Built-up cranks in a light hanging sculpture need arms that join a journal to a crank pin and can be taken apart again. The journal ends in a 6.03 mm square, 4.8 mm long, and is pressed in on the axis. The pin, 27.5 mm out, ends in a 5.99 mm square, 2.6 mm long, on an 8 mm round shoulder, and an M4 countersunk screw draws it in from the bearing side. Seen from that side, the pin lies 15 degrees clockwise from the normal to a side of the journal's square. The arm may have to pass 4.5 N m from one square to the other. It has 6.1 mm between links and bearing, and 7 mm between links and the plate that holds the bearing; a like arm turns on an axis 76 mm away. Sixty a year.

The short pin square decides the material. Its flats touch over about 2.3 mm, and 4.5 N m presses on them with about 4,500 / (4 × 2.61² / 3 × 2.3) = 215 MPa. 7075-T6 yields near 500 MPa, so the phase stays true after a jam.

The web is cut by laser from 5 mm plate and then broached, because both squares must clock the crank. 5 mm holds the journal's full 4.8 mm and leaves 1.1 mm to the bearing.

A round rim of 33 mm radius leaves 10 mm to the neighbouring web. Six spokes 5 mm wide and a 5 mm rim keep it light. The pin's boss has a 7 mm radius, which leaves 2.5 mm of metal round the 9 mm countersink, and 1 mm where the web's edge cuts the boss off. The countersink is on the bearing side, where a flush head clears the bearing's plate, 2 mm from the web. A button head, 2.2 mm high, would strike it.

The model, in CadQuery:

```python
"""Left crank web."""

import cadquery as cq

THROW = 27.5
LEAD = 0.3  # lead-in chamfer
M4 = 4
SINK = 2.24  # head of an ISO 10642 screw, in diameters
WEB_T, WEB_R, WEB_RIM, WEB_HUB = 5, 33, 5, 8
SPOKES, SPOKE_W, PIN_BOSS = 6, 5, 7
SQUARE = 6  # in a web, for the journal and for the crank pin
WEB_SQUARE = 15  # seen from the bearing side, the crank pin lies this far clockwise from the normal to a side of the journal's square


def countersink(mouth, at, inward):
    """A mouth of 90 degrees, to be cut into the face at this place; inward: 1 from the underside, -1 from the top."""
    return cq.Solid.makeCone(mouth / 2, 0, mouth / 2, cq.Vector(*at), cq.Vector(0, 0, inward))


def wheel_windows(radius):
    """The windows between the spokes, with the crank pin on the x axis, where the rim swells round its hole."""
    windows = cq.Workplane("XY").circle(radius).circle(WEB_HUB).extrude(WEB_T)
    for i in range(SPOKES // 2):
        bar = cq.Workplane("XY").rect(2 * radius + 2, SPOKE_W).extrude(WEB_T)
        windows = windows.cut(bar.rotate((0, 0, 0), (0, 0, 1), i * 360 / SPOKES))
    windows = windows.cut(cq.Workplane("XY").center(THROW, 0).circle(PIN_BOSS).extrude(WEB_T))
    return windows.edges("|Z").fillet(1.2)


# the wheel and the seat of the crank pin, with the pin on the x axis
wheel = (
    cq.Workplane("XY")
    .circle(WEB_R)
    .extrude(WEB_T)
    .cut(wheel_windows(WEB_R - WEB_RIM))
    .cut(cq.Workplane("XY").center(THROW, 0).rect(SQUARE, SQUARE).extrude(WEB_T))
    .cut(countersink(SINK * M4, (THROW, 0, WEB_T), -1))
    .cut(countersink(SQUARE + 2 * LEAD, (THROW, 0, 0), 1))
    .rotate((0, 0, 0), (0, 0, 1), -WEB_SQUARE)
)

# the journal's square, with its lead-in on the bearing side
result = (
    wheel
    .cut(cq.Workplane("XY").rect(SQUARE, SQUARE).extrude(WEB_T))
    .cut(countersink(SQUARE + 2 * LEAD, (0, 0, WEB_T), -1))
)
```
